- Frame of a 4.7 kg classroom microscope, carried in one hand; 5,000 a year.
- Millimetres: x back from the optical axis, y left, z up from the bench.
- Head ring Ø73.9: floor z 271.8, three M3 screws at radius 31.5.
- Nosepiece: flat seat centred x 12.5, z 241.6, rising 20° rearward.
- Focus guide: upright seat x 127, M4 screws y ±9, z 85 and 135.
- Focus sleeves: Ø14 along y, x 118, z 63.
- M4 stop screw: x 107.5, z 155.5, pushed up by 1000/4.75 = 210 N.
- Feet, below z 7: x −40, y ±24; x 168, y ±75.
- Lamp housing: x 33, y ±15. Driver board: x 39, y ±23, z 40.6.
- Switch 19.4 x 13: right, x 66.5, z 20. Dimmer wheel Ø35: x 62, y 26.5, z 12-23.
- Rear cover 72 wide at its front edge, 75 at the foot; bottom plate 77, at rear feet 171.
- Reached by key from the right: focus guide's gib screws, x 100, z 45, 86, 111.5 and 137; head's clamp screw, x 0, z 276.8.
- Supply wires' grommet, for an Ø8 hole: x 132, y −22, z 15. Wing inserts: 1.2 thick, glued into the outer faces.
- Wiped with ethanol.

Head, nosepiece and focus guide all locate on this part, so I make it in one piece: no bolted joint then lies between their seats. At 5,000 a year a die pays, and die-cast aluminium gives a light, hollow shape.

The arm is open at the back and the base underneath, so the cores can withdraw there. The arm's side walls are 2.8 mm thick near the back and grow thicker forward with the 0.8° draft. Hollow wings reach out to the rear feet, 150 mm apart, for a steady stand. A window of about 64 x 52 mm through the arm takes the carrying hand.

Casting cannot hold the seats closely enough, so those are milled. The guide rests on four pads of about 12 mm, 0.4 mm proud of the wall, which leaves little to cut. One reamed 14 mm bore runs through both side bosses, so the two focus sleeves line up. Paint gives the cast outside a surface that wipes clean.

The part in build123d (millimetres):

```python
"""Stand."""

from collections import namedtuple
from functools import cache
from math import copysign, cos, radians, sin, tan
from build123d import *

Bore = namedtuple("Bore", "at way d depth kind")
UP, DOWN, BACK, FRONT, LEFT, RIGHT = (0, 0, 1), (0, 0, -1), (1, 0, 0), (-1, 0, 0), (0, 1, 0), (0, -1, 0)
SIDES = (1, -1)
ON_Z = (Align.CENTER, Align.CENTER, Align.MIN)
CUT, SMOOTH = Mode.SUBTRACT, "tangent arc"
RMS = 20.32
PITCH = {1.6: 0.35, 2: 0.4, 2.5: 0.45, 3: 0.5, 4: 0.7, 5: 0.8, RMS: 0.706, 28: 1}
STOCK = 0.4
FOOT_H, HALF, ARM_TOP, DRAFT, BEVEL = 7, 40.5, 281, 0.8, (2, 2.2)
FOCUS_X, FOCUS_Z, BOSS_R, BOSS_Y = 118, 63, 36.5, 44
BASE_FRONT, BASE_LEAN, ARM_FRONT, ARM_LEAN = -63, 16, -43.5, 11.5
DECK = [(88, 71.5), (8, 47, -70, 38.5)]
SPINE = [(201.2, 0), (201, 95), (SMOOTH, 162.5, 218), (SMOOTH, 83, ARM_TOP)]
STAND_SIDE = [(-70, 0), *SPINE, (-50, ARM_TOP), (-50, 256), (-10, 256), (SMOOTH, 66, 250.5), (SMOOTH, 106, 226), (SMOOTH, 130.3, 150), (SMOOTH, 128, 85), *DECK]
ARM_ROOM = [(22, 290), (22, 258.6), (44, 257, 66.5, 254.3), (89.5, 246.3, 109, 228.5), (127.3, 192, 134.2, 150), (133.8, 120, 132, 85), (131.5, 72), (132.5, -20), (260, -20), (260, 290)]
ARM_ROOM_HALF, ARM_ROOF = 37.7, 278
COLUMN_X, COLUMN_TOP, COLUMN_ROOF, COLUMN_HALF, COLUMN_SILL, WALL_X = 94.5, 155.5, 151, 37, 72, 127
PAD_D, PAD_H = 12, 0.4  # the focus guide lies on four milled pads
WINDOW_W, WINDOW_Z, WINDOW_H, WINDOW_R = 52, 200, 64, 6  # the carrying window
WING = [(139, 4), (197, 4), (197, 80, 186.5, 163), (166, 152.5), (162.5, 70, 139, 4)]
WING_Y, WING_LEAN = 88, 13.2
WING_ROOM = [(FOOT_H - 2, 145, 193), (40, 159, 192.5), (80, 169, 192), (120, 171.5, 189), (151, 173, 184.5)]  # z, from x, to x
INSERT = [(151, 5), (191, 5), (191, 76, 184, 152), (171, 145.5), (171.5, 110, 170, 77), (164, 40, 151, 5)]  # x, up the wing
INSERT_T = 1.2
SWITCH_X, SWITCH_Z, SWITCH_CUT = 66.5, 20, (19.4, 13)  # the standard cut-out of a 21 x 15 rocker switch
DIMMER_X = 62
DIMMER_Z = 12
DIMMER_H = 11
STOP_X = 107.5
PLATE_T, PLATE_HALF = 1, 38.5
FRONT_FEET = [(-40, s * 24) for s in SIDES]
REAR_FEET, FOOT_PITCH = [(168, s * 75) for s in SIDES], 26
FOOT_SCREWS = FRONT_FEET + [(x + s * FOOT_PITCH / 2, y) for x, y in REAR_FEET for s in SIDES]
COVER_SCREWS = [(192, 45), (184, 150), (120, 250)]  # x, z
COVER_HALF = 35.8
COVER_FROM = 89.5
GROMMET = (132.1, -22, 15)
BOARD_Z = DIMMER_Z + 28.6
BOARD_SCREWS = [(39, s * 23) for s in SIDES]
HOUSING_SCREWS, HOUSING_SEAT = [(33, s * 15) for s in SIDES], 46
DECK_END = 45
GIB_X, GIB_SCREWS = 100, (137, 111.5, 86, 45)
GUIDE_SCREWS = [(s * 9, z) for z in (85, 135) for s in SIDES]
LEAN = 20
PORT_R = 19.5
SHOULDER_Z = 219
NOSE_FACE = 17
NOSE_FLOOR = 21
DETENT_R = 22
DETENT_AT = 135
DETENT_SEAT = 2.2
DISH_SCREWS, DISH_PINS = [(4, s * 16) for s in SIDES], [(12, s * 13) for s in SIDES]
SEAT_Z, SEAT_H, SEAT_R, SEAT_SCREW_R, CLAMP_Z = ARM_TOP + 0.8, 10, 37, 31.5, -5


def polar(r, angle):
    return r * cos(radians(angle)), r * sin(radians(angle))


def placed(frame, hole):
    axis = Axis(hole.at, hole.way).located(frame)
    return hole._replace(at=tuple(axis.position), way=tuple(axis.direction))


KNOBS = [Pos(FOCUS_X, 0, FOCUS_Z) * Rot(s * 90, 0, 0) for s in SIDES]  # the focus knobs' axes: right, left
NOSE = Pos(0, 0, SHOULDER_Z) * Rot(0, -LEAN, 0) * Pos(PORT_R, 0, 0)
WING_FACE = Pos(0, -WING_Y, FOOT_H) * Rot(90 - WING_LEAN, 0, 0)
SEAT_ANGLES = (90, 210, 330)
SEAT_SCREWS = [polar(SEAT_SCREW_R, a) for a in SEAT_ANGLES]
SLEEVE_SEATS = [Bore((FOCUS_X, -BOSS_Y, FOCUS_Z), LEFT, 14, 2 * BOSS_Y, "ream")]
HEAD_WELL = Bore((0, 0, SEAT_Z), DOWN, 2 * SEAT_R, SEAT_H, "flat")
GUIDE_PADS = [Bore((WALL_X - 1, y, z), BACK, PAD_D + 2, 1, "flat") for y, z in GUIDE_SCREWS]
STAND_HOLES = [*(Bore((*p, SEAT_Z - SEAT_H), DOWN, 3, 7, "tap blind") for p in SEAT_SCREWS),
               *(Bore((*p, FOOT_H + PLATE_T), UP, 3, 7, "tap blind") for p in FOOT_SCREWS),
               *(Bore((*p, BOARD_Z), UP, 3, 7.5, "tap blind") for p in BOARD_SCREWS),
               *(Bore((*p, HOUSING_SEAT), UP, 3.4, 8, "through") for p in HOUSING_SCREWS),
               *(Bore((x, 0, z), FRONT, 3, 7, "tap blind") for x, z in COVER_SCREWS),
               *(Bore((137, y, z), FRONT, 4.5, 10, "through") for y, z in GUIDE_SCREWS),
               *(Bore((GIB_X, 1 - BOSS_Y, z), LEFT, 3.5, 10, "through") for z in GIB_SCREWS),  # for the key to the guide's gib screws; the right focus knob hides the lowest
               *(placed(NOSE, Bore((*p, NOSE_FLOOR), DOWN, 3.4, 4, "through")) for p in DISH_SCREWS),
               *(placed(NOSE, Bore((*p, NOSE_FACE), UP, 2, 4, "through")) for p in DISH_PINS),
               placed(NOSE, Bore((*polar(DETENT_R, DETENT_AT), NOSE_FACE), UP, 3.2, DETENT_SEAT, "blind")),
               Bore((GROMMET[0] + 1, *GROMMET[1:]), FRONT, 8, 6, "through"),
               Bore((STOP_X, 0, COLUMN_TOP), DOWN, 4, 5, "tap")]


def outline(points):
    """A face from corners (x, y), arcs (x, y on the way, x, y at the end) and tangent arcs (SMOOTH, x, y)."""
    edges = []
    for a, b in zip(points, [*points[1:], points[0]]):
        if len(b) == 4:
            edges.append(Edge.make_three_point_arc(a[-2:], b[:2], b[2:]))
        elif len(b) == 3:
            edges.append(Edge.make_tangent_arc(a[-2:], edges[-1] % 1, b[1:]))
        elif a[-2:] != b:
            edges.append(Edge.make_line(a[-2:], b))
    face = Face(Wire(edges))
    return face if face.normal_at().Z > 0 else -face


def rounded(corners):
    """A face from corners (x, y, radius)."""
    with BuildSketch() as sketch:
        add(outline([c[:2] for c in corners]))
        for x, y, r in corners:
            if r:
                fillet(sketch.vertices().sort_by_distance((x, y, 0))[0], r)
    return sketch.face()


def inset(face, by):
    """The same lines and arcs, moved inward."""
    edges, points = face.outer_wire().order_edges(), []
    left = lambda edge, t: Vector(UP).cross(edge % t)
    for a, b in zip(edges, [*edges[1:], edges[0]]):
        middle, corner = a @ 0.5 + left(a, 0.5) * by, a @ 1 + (left(a, 1) + left(b, 0)) * by / (1 + left(a, 1).dot(left(b, 0)))
        points.append((corner.X, corner.Y) if a.geom_type == GeomType.LINE else (middle.X, middle.Y, corner.X, corner.Y))
    return outline(points)


def prism(face, plane, depth, taper=0):
    with BuildPart() as part:
        extrude(face, depth)
        if taper:
            draft(part.faces().sort_by(Axis.Z)[1:-1], Plane.XY, taper if depth > 0 else -taper)
    return plane * part.part


def spun(points):
    """A solid about z from an outline of (radius, z)."""
    with BuildPart() as part:
        revolve(Plane.XZ * outline(points), Axis.Z)
    return part.part


def peg(at, way, d, length, taper=1):
    """A boss or core pin, d at its tip, that widens along way."""
    return Solid.make_cone(d / 2, d / 2 + length * tan(radians(taper)), length, Plane(at, z_dir=way))


def drill_size(hole):
    if hole.kind.startswith("tap"):
        return round((hole.d - PITCH[hole.d]) * 20) / 20
    return round(hole.d - 0.2, 1) if hole.kind.startswith("ream") else hole.d


def drill_depth(hole):
    return hole.depth + (3 * PITCH[hole.d] if hole.kind == "tap blind" else 0)


def bored(holes):
    cutters = []
    for hole in holes:
        r, core, deep = hole.d / 2, drill_size(hole) / 2, drill_depth(hole)
        wall = [] if hole.kind == "sink" else [(r, hole.depth)]
        floor = [(core, hole.depth), (core, deep), (0, deep + 0.6 * core)] if hole.kind.endswith("blind") else [(0, hole.depth)]
        cutters.append(Plane(hole.at, z_dir=hole.way) * spun([(0, 0), (r, 0), *wall, *floor]))
    return cutters


def nosed(front, half, rear):
    """A plan with a round front."""
    return outline([(rear, -half), (rear, half), (front + half, half), (front, 0, front + half, -half)])


def plate_plan(play=0):
    with BuildSketch() as plan:
        add(nosed(BASE_FRONT + HALF - PLATE_HALF + 0.5 - play, PLATE_HALF + play, 198.2 + 12 * play))
        with Locations((169.5, 0)):
            RectangleRounded(47 + 2 * play, 171 + 2 * play, 3)
    return plan.face()


def window(wall=0):
    """The carrying window, which narrows toward the front."""
    with BuildSketch() as mouth:
        RectangleRounded(WINDOW_H + 4 + 2 * wall, WINDOW_W + 4 + 2 * wall, WINDOW_R + 2 + wall)
    return prism(mouth.face(), Plane((240, 0, WINDOW_Z), x_dir=UP, z_dir=FRONT), 150, 1)


def cover_bay(floor, play=0):
    """The rear cover lies between the arm's side walls."""
    half = COVER_HALF + play
    return prism(outline([(-half, floor), (half, floor), (half, 290), (-half, 290)]), Plane.YZ.offset(COVER_FROM - play), 170, -DRAFT)


@cache
def arm_core():
    """The room behind the arm's front wall."""
    grow = 60 * tan(radians(DRAFT))
    mouth = rounded([(y * (ARM_ROOM_HALF + grow), z, 5) for y, z in ((-1, -15), (1, -15), (1, ARM_ROOF + grow), (-1, ARM_ROOF + grow))])
    with BuildPart() as core:
        add(prism(mouth, Plane((260, 0, 0), x_dir=RIGHT, z_dir=FRONT), 240, DRAFT))
        extrude(Plane.XZ * outline(ARM_ROOM), 50, both=True, mode=Mode.INTERSECT)
        Cylinder(SEAT_R + 2.5, ARM_TOP, rotation=(0, 0, 180), align=ON_Z, mode=CUT)
        add([peg((x, 0, z), FRONT, 6, 70, DRAFT) for x, z in COVER_SCREWS], mode=CUT)
        add([peg((137, y, z), FRONT, 8.5, 8, 3) for y, z in GUIDE_SCREWS], mode=CUT)
        add([window(), cover_bay(ARM_ROOF - 8, 0.2)])
    return core.part


@cache
def base_core():
    """The rooms in the base and the wings."""
    with BuildPart() as core:
        loft([Pos(0, 0, z) * nosed(BASE_FRONT + 3.2 + (z - FOOT_H) * tan(radians(BASE_LEAN)), half, rear) for z, half, rear in ((5, 37.6, 128.7), (COLUMN_SILL + 2, 36.5, 127.5))], ruled=True)
        extrude(Plane.XZ * Pos(0, -3.5) * outline([(-70, 0), (140, 0), (140, 90), (88, 90), *DECK]), 50, both=True, mode=Mode.INTERSECT)
        add(prism(outline([(DECK_END, -36), (92, -36), (92, 36), (DECK_END, 36)]), Plane.XY.offset(48), COLUMN_SILL + 2 - 48, 1))
        add(peg((0, 0, 52), DOWN, 40, 20, 2))
        for s in SIDES:
            reach = lambda z: WING_Y - 3.8 - (z - FOOT_H) * tan(radians(WING_LEAN))
            root = lambda z: HALF + (z - 5) * tan(radians(0.6))
            loft([Pos(0, 0, z) * outline([(a, s * root(z)), (b, s * root(z)), (b, s * reach(z)), (a, s * reach(z))]) for z, a, b in WING_ROOM], ruled=True)
        bosses = [oblong(x - 3.2, x + 3.2, *sorted((y - copysign(3.2, y), copysign(WING_Y, y))), 2.5) for x, y in FOOT_SCREWS]  # each runs out to the wall
        add([prism(boss, Plane.XY.offset(FOOT_H + PLATE_T), 65, -1) for boss in bosses], mode=CUT)
        add([peg((*p, BOARD_Z), UP, 6.5, 16, 2) for p in BOARD_SCREWS] + [peg((*p, HOUSING_SEAT), UP, 7, 8, 2) for p in HOUSING_SCREWS], mode=CUT)
        add(prism(plate_plan(0.3), Plane.XY.offset(4), FOOT_H + PLATE_T - 4))
    return core.part


@cache
def column_core():
    """The room for the focus guide, open to the front."""
    grow = (COLUMN_X + 100) * tan(radians(1))
    mouth = rounded([(y * (COLUMN_HALF - 3 + grow), z, 5.5) for y, z in ((-1, COLUMN_SILL - grow), (1, COLUMN_SILL - grow), (1, COLUMN_ROOF + grow), (-1, COLUMN_ROOF + grow))])
    with BuildPart() as core:
        add(prism(mouth, Plane.YZ.offset(-100), WALL_X + PAD_H + 100, 1))
        add([peg((WALL_X - STOCK, y, z), BACK, PAD_D, 2, 20) for y, z in GUIDE_SCREWS], mode=CUT)
    return core.part


@cache
def head_core():
    """The well under the head, down to the nosepiece's floor and its light hole."""
    with BuildPart() as core:
        add(peg((0, 0, 259), UP, 2 * SEAT_R - 0.5, 50, 1.5))
        loft([NOSE * Pos(-3, 0, NOSE_FLOOR) * Face(Wire.make_circle(24)), Pos(4.2, 0, 259.2) * Face(Wire.make_ellipse(32.3, 30.5))], ruled=True)
        add(peg((0, 0, 228), UP, 15, 25, 2))
        boss = prism(oblong(SEAT_SCREW_R - 3, SEAT_R + 4, -3, 3, 2.8), Plane.XY.offset(SEAT_Z - SEAT_H + STOCK), -25, -1.5)
        add([Rot(0, 0, a) * boss for a in SEAT_ANGLES], mode=CUT)
    return core.part


def inlay(play=0):
    """A wing's insert, or with play its recess."""
    with BuildPart() as part:
        with BuildSketch(mode=Mode.PRIVATE) as plan:
            add(outline(INSERT))
            fillet([plan.vertices().sort_by_distance((*p[-2:], 0))[0] for p in INSERT[:4]], 1.5)
        loft([Pos(0, 0, z) * inset(plan.face(), -play - z * tan(radians(15))) for z in (-INSERT_T, play)], ruled=True)
    return part.part


@cache
def stand_body():
    """The outside of the stand."""
    with BuildPart() as wing:
        add(prism(outline(WING), Plane.XZ.offset(HALF - 2), WING_Y - HALF + 4, 2.5))
        split(bisect_by=Plane(WING_FACE), keep=Keep.BOTTOM)
        split(bisect_by=Plane.XY.offset(FOOT_H), keep=Keep.TOP)
        fillet([e for e in wing.edges() if e.center().Z > FOOT_H + 1 and e.center().Y < -HALF], 1.5)
        add(WING_FACE * inlay(0.15), mode=CUT)
    with BuildPart() as body:
        lean = (HALF - BEVEL[0]) * tan(radians(DRAFT))
        loft([Plane.XZ.offset(y) * inset(outline(STAND_SIDE), by) for y, by in ((0, 0), (HALF - BEVEL[0], lean), (HALF, lean + BEVEL[1]))], ruled=True)
        with BuildPart(mode=Mode.INTERSECT):
            extrude(Pos(0, 0, FOOT_H) * nosed(BASE_FRONT, HALF + 0.1, 260), 150, dir=(sin(radians(BASE_LEAN)), 0, cos(radians(BASE_LEAN))))
            extrude(Pos(0, 0, ARM_TOP + 1) * nosed(ARM_FRONT, HALF + 0.1, 260), 150, dir=(sin(radians(ARM_LEAN)), 0, -cos(radians(ARM_LEAN))))
        bevel = Solid.revolve(Plane.XZ * outline([(2.8 - HALF, -1.1), (-3 - HALF, -1.1), (-3 - HALF, 5.3)]), 90, Axis.Z)  # round both noses
        add([Pos(2.3, 0, 256.5) * bevel, Pos(-3, 0, ARM_TOP - 0.5) * bevel.mirror(Plane.XY), Pos(-13.3, 0, 42.5) * Rot(0, -5.4, 0) * bevel.mirror(Plane.XY)], mode=CUT)
        add(prism(rounded([(COLUMN_X, 80, 0), (133, 80, 0), (133, COLUMN_TOP, 0), (COLUMN_X, COLUMN_TOP, 2)]), Plane.XZ, COLUMN_HALF, DRAFT))
        add(KNOBS[0] * spun([(0, 0), (BOSS_R + 0.6, 0), (BOSS_R, HALF - 2), (BOSS_R - 0.6, HALF - 0.6, BOSS_R - 2, HALF), (28.5, HALF), (28, BOSS_Y - 1), (12.5, BOSS_Y - 1), (12, BOSS_Y + STOCK), (0, BOSS_Y + STOCK)]))
        add(wing.part)
        mirror(about=Plane.XZ)
        loft([NOSE * Pos(0, 0, NOSE_FACE - 0.2) * Face(Wire.make_circle(31)), Pos(5.5, 0, 258) * Face(Wire.make_ellipse(38.5, 33.5))], ruled=True)
        add(NOSE * spun([(0, NOSE_FACE - 0.8), (2, NOSE_FACE - 0.8), (30.8, NOSE_FACE - 0.2), (0, NOSE_FACE - 0.2)]))
    return body.part


def stand_windows():
    """The switch's cut-out and recess, the dimmer's window and the notch for the head's clamp screw."""
    with BuildPart() as cuts:
        with Locations((SWITCH_X, -HALF, SWITCH_Z)):
            Box(SWITCH_CUT[0], 9, SWITCH_CUT[1])
            Box(22, 2, 16)
        with Locations((DIMMER_X, HALF, DIMMER_Z + DIMMER_H / 2)):
            Box(29.5, 9, DIMMER_H + 2.5)
        with BuildSketch(Plane.XZ.offset(HALF + 1)):
            with Locations((0, SEAT_Z)):
                SlotCenterToCenter(-2 * CLAMP_Z, 9.5, rotation=90)
        extrude(amount=-7, taper=2)
    return cuts.part


@cache
def stand_casting():
    with BuildPart() as casting:
        add(stand_body())
        for core in (arm_core(), base_core(), column_core(), head_core(), stand_windows()):
            add(core, mode=CUT)
    return casting.part


def oblong(x0, x1, y0, y1, r):
    return rounded([(x0, y0, r), (x1, y0, r), (x1, y1, r), (x0, y1, r)])


with BuildPart() as stand:
    add(stand_casting())
    with Locations(*[frame * Pos(0, 0, BOSS_Y) for frame in KNOBS]):
        Cylinder(14, 1, align=ON_Z, mode=CUT)
    with BuildSketch(Plane(NOSE * Rot(90, 0, 0))):  # the nosepiece's seat
        with Locations((-4.5, NOSE_FACE - 10)):
            SlotCenterToCenter(71, 20)
    extrude(amount=HALF, both=True, mode=CUT)
    add(bored([HEAD_WELL, *GUIDE_PADS]), mode=CUT)
    add(bored(SLEEVE_SEATS + STAND_HOLES), mode=CUT)

result = stand.part
```
